Outer wall of a humanoid's shin, holding the knee and ankle motors; 40 a year, indoors. From the knee axis, the ankle axis lies 10 mm behind and 132.5 below; from each axis a 40.5 × 20 mm motor case reaches 10.25 behind and 30.25 ahead, with a 6 mm wide grommet at its rear, and flange holes 14 behind and 34 ahead, 5 mm above and below, where cross walls also meet this part with 20 × 3 mm upright tongues. A front plate's back face is 25.5 ahead, with a 56.2 × 3.2 mm upright slot, and a rear plate 5 behind has a 40 × 3 mm tongue, both centred 66.3 below. The thigh folds back 100°, its 3 mm thick rear cover's outer lower edge starting 23.5 above and 17.5 behind the knee axis; either motor can stall at 1.9 N m.

Both motor axes belong in one piece, because their distance and parallelism then come from a single cut. It is 3 mm white cast acrylic, cut by laser.

Each motor gets a 41 × 20.5 mm opening, notched for its grommet. The slots at the flange holes also take the cross walls' tongues, so one screw can serve flange and wall.

Between the motors the plate narrows to 36.5 mm. Behind the knee this taper matters: at 100° of bend it leaves 2.4 mm to the thigh's rear cover, where a straight edge at the knee's full depth would leave 0.1 mm. A 56 mm tab on the front edge enters the front plate.

The weakest section of the narrow part is at the front screw's slot. If this wall alone took 1.9 N m, the stress there would be about 5 MPa.

The part in build123d (millimetres):

```python
"""Shin outer."""

from collections import namedtuple
from build123d import *

T = 3.0  # cast acrylic sheet; set it to the batch's measured thickness, and the slots follow
PLAY = 0.2  # of a tab in its slot
TAB_HIGH = T - 0.05  # the washer nips the slotted plate and then lands on the tab, which keeps the strips beside the slot under 10 MPa
LEAD_IN = 0.5
TAB = 20.0
CORNER = 1.5
HOLE = 3.0  # clearance for a 4-40 screw
POCKET = (6.5, 2.6)  # takes a 4-40 nut
SERVO_MID = 10.0
NEAR, FAR, ACROSS = -14.0, 34.0, 5.0  # flange holes on 48 x 10
GROMMET = (2.0, 6.0, 4.0)
SERVO_WINDOW = (41.0, 20.5)
HOLDER_W = 28.5
HOLDER_L = 60.0
CHEEK_CORNER = 4.0
ANKLE_Y, ANKLE_Z = 13.0, 47.5
KNEE_Z = 180.0
LEG_Y = 3.0
SHIN_FRONT_Y, SHIN_BACK_Y = -22.5, 14.0
SHIN_NARROW_Z = (79.5, 148.0)
KNEE_NOSE, ANKLE_NOSE = (-38.0, 164.0), (-28.5, 66.0)
SHIN_PLATE_Z = 113.7
SHIN_TAB = 56.0
SHIN_REAR_Y = 8.0
SHIN_REAR_TAB = 40.0
Fixing = namedtuple("Fixing", "screw grip nut stem")
PLAIN = Fixing("Plate screw", T, 2.5, 6.5)
NORTH = 90
WEST = 180
Tee = namedtuple("Tee", "x y out fixing", defaults=[PLAIN])
SHIN_TEE = Tee(SHIN_FRONT_Y - LEG_Y, SHIN_PLATE_Z - KNEE_Z, WEST)


def on_edge(x, y, out):
    """A place on a plate's edge, with Y pointing out of the plate."""
    return Location((x, y, 0), out - NORTH)


def outline(*corners, mode=Mode.ADD):
    """A polygon through corners (x, y) or (x, y, radius)."""
    with BuildSketch(mode=Mode.PRIVATE) as shape:
        Polygon(*[corner[:2] for corner in corners], align=None)
        for x, y, *radius in corners:
            if radius:
                fillet(shape.vertices().sort_by_distance((x, y))[0], radius[0])
    add(shape.sketch, mode=mode)


def both_sides(*corners):
    """The corners of a right half, from the bottom up, and those of the left half."""
    return [*corners, *[(-x, *rest) for x, *rest in reversed(corners)]]


def tab(x, y, out, length=TAB):
    """A tab with lead-in chamfers."""
    half = length / 2
    with Locations(on_edge(x, y, out)):
        Polygon(*both_sides((half, -1), (half, TAB_HIGH - LEAD_IN), (half - LEAD_IN, TAB_HIGH)), align=None)


def tab_slot(x, y, along, length=TAB):
    with Locations((x, y)):
        Rectangle(length + PLAY, T + PLAY, rotation=along, mode=Mode.SUBTRACT)


def nut_slots(*tees):
    """The way for a screw into the plate's edge, crossed by the pocket of its nut."""
    for x, y, out, fixing in tees:
        with Locations(on_edge(x, y, out) * Pos(0, -fixing.stem)):
            Rectangle(HOLE, fixing.stem + T, align=(Align.CENTER, Align.MIN), mode=Mode.SUBTRACT)
        with Locations(on_edge(x, y, out) * Pos(0, -fixing.nut)):
            Rectangle(*POCKET, align=(Align.CENTER, Align.MAX), mode=Mode.SUBTRACT)


def servo_seat(x, y, along, tabs=(NEAR, FAR)):
    """Window of a standard servo whose output is at (x, y), with a notch for its grommet. Each pair of flange holes is a slot, which takes a cross plate's tab if it is named in tabs."""
    place = Location((x, y, 0), along)
    with Locations(place * Pos(SERVO_MID, 0)):
        Rectangle(*SERVO_WINDOW, mode=Mode.SUBTRACT)
    with Locations(place * Pos(NEAR, 0)):
        Rectangle(-NEAR, GROMMET[1] + 0.5, align=(Align.MIN, Align.CENTER), mode=Mode.SUBTRACT)
    for end in (NEAR, FAR):
        with Locations(place * Pos(end, 0)):
            if end in tabs:
                Rectangle(T + PLAY, TAB + PLAY, mode=Mode.SUBTRACT)
            else:
                SlotCenterToCenter(2 * ACROSS, HOLE, rotation=NORTH, mode=Mode.SUBTRACT)


ANKLE_ON_SHIN = (ANKLE_Y - LEG_Y, ANKLE_Z - KNEE_Z)


def shin_outline():
    """Side of the shin, about the knee axis, X to the rear."""
    half, heel = HOLDER_W / 2, HOLDER_L / 2 - SERVO_MID
    low, high = SHIN_NARROW_Z
    corners = [(ANKLE_NOSE[0], ANKLE_Z - half, CORNER), (ANKLE_Y + heel, ANKLE_Z - half, CORNER), (ANKLE_Y + heel, ANKLE_Z + half),
               (SHIN_BACK_Y, low), (SHIN_BACK_Y, high), (LEG_Y + heel, KNEE_Z - half), (LEG_Y + heel, KNEE_Z + half, CORNER),
               (KNEE_NOSE[0], KNEE_Z + half, CHEEK_CORNER), KNEE_NOSE, (SHIN_FRONT_Y, high), (SHIN_FRONT_Y, low), ANKLE_NOSE]
    outline(*[(y - LEG_Y, z - KNEE_Z, *r) for y, z, *r in corners])
    tab(*SHIN_TEE[:3], SHIN_TAB)
    nut_slots(SHIN_TEE)
    tab_slot(SHIN_REAR_Y - LEG_Y, SHIN_PLATE_Z - KNEE_Z, NORTH, SHIN_REAR_TAB)


with BuildPart() as part:
    with BuildSketch():
        shin_outline()
        servo_seat(0, 0, WEST)
        servo_seat(*ANKLE_ON_SHIN, WEST)
    extrude(amount=T / 2, both=True)

result = part.part
```
